Please design the removable cover for the ends of an outdoor power cabinet. Each opening is 1,100 mm wide and 707.5 mm high between 50 mm frame tubes, and the cover should lie flush with their outer faces.

In each corner of the opening stands a 45 x 45 mm tab, just behind the outer face, with an M8 thread 27 mm in from both edges. A stiffener 40 mm wide and 1,040 mm long goes across the middle of the cover's back and needs flat metal there.

The cover carries no load beyond knocks and leaning hands. One man takes it off for service, so no edge may cut him. Our edge-finishing machine stops at 300 mm. We need 240 a year.

A flat sheet this large would drum and bend, so the cover is a shallow tray: 1.5 mm DC01, laser-cut, with a 20 mm flange folded along each side. The flanges stiffen the edges and, while the cover is on, turn them away from the hands. They stop about 50 mm short of the corners, because the 45 mm tabs stand there; the sheet then lies flat on the tabs.

Outside it measures 1,096 x 703.5 mm, which leaves 2 mm all round for a welded frame that is never quite square. The four holes are 10 mm for M8 screws, for the same reason. The middle stays plain for the stiffener.

The panel is too large for the edge-finishing machine, so its edges are chamfered as a separate step. Left sharp from the laser they could cut, for whoever lifts the cover off closes his fingers round the flanges' cut edges. So all cut edges, those at the corners too, are broken by hand with a flap disc, and the holes with a countersink, by at least 0.3 mm on both sides of the sheet, before the cover is coated. The program draws them with a chamfer of 0.3 mm. Powder coating comes last, after the stiffener is spot welded on.

CAD program (CadQuery, mm):

```python
"""End panel."""

import cadquery as cq

DEPTH = 1200
TUBE = 50
BASE_Z, TOP_Z = 155, 1720
SILL_Z, HEADER_Z = BASE_Z + TUBE, TOP_Z - TUBE
INNER_Y = DEPTH / 2 - TUBE
END_RAIL_Z = (SILL_Z + HEADER_Z) / 2
PANEL_T, PANEL_FLANGE, PANEL_GAP, PANEL_EAR, PANEL_SCREW = 1.5, 20, 2, 48, 27
END_H = END_RAIL_Z - TUBE / 2 - SILL_Z
EDGE_BREAK = 0.3  # at least, on all cut edges, by hand before the cover is coated


def flange(length, t, height):
    """A flange along x that rises from the edge y = 0 of a sheet."""
    return (
        cq.Workplane("YZ", origin=(-length / 2, 0, 0))
        .moveTo(-1, 0)
        .lineTo(0, 0)
        .tangentArcPoint((2 * t, 2 * t))
        .lineTo(2 * t, height)
        .lineTo(t, height)
        .lineTo(t, 2 * t)
        .tangentArcPoint((-t, -t))
        .lineTo(-1, t)
        .close()
        .extrude(length)
        .edges("<X or >X or >Z")
        .chamfer(EDGE_BREAK)
    )


def tray(width, height, t, depth, ear):
    """A sheet with four flanges, width by height outside; the flanges stop short of the corners by ear."""
    w, h = width - 4 * t, height - 4 * t
    part = (
        cq.Workplane("XY")
        .box(w, h, t, centered=(True, True, False))
        .edges()
        .chamfer(EDGE_BREAK)  # stays at the corners; elsewhere the flanges overlap the sheet and fill it
    )
    for turn, along, out in ((0, w, h), (90, h, w), (180, w, h), (270, h, w)):
        side = flange(along - 2 * ear, t, depth).translate((0, out / 2, 0))
        part = part.union(side.rotate((0, 0, 0), (0, 0, 1), turn))
    return part


width = 2 * INNER_Y
height = END_H

result = (
    tray(width - 2 * PANEL_GAP, height - 2 * PANEL_GAP, PANEL_T, PANEL_FLANGE, PANEL_EAR)
    .faces("<Z")
    .workplane(origin=(0, 0, 0))
    .rarray(width - 2 * PANEL_SCREW, height - 2 * PANEL_SCREW, 2, 2)
    .hole(10)
    .edges("%CIRCLE")
    .filter(lambda edge: edge.radius() > 4)  # the holes; the bends' arcs are smaller
    .chamfer(EDGE_BREAK)
)
```
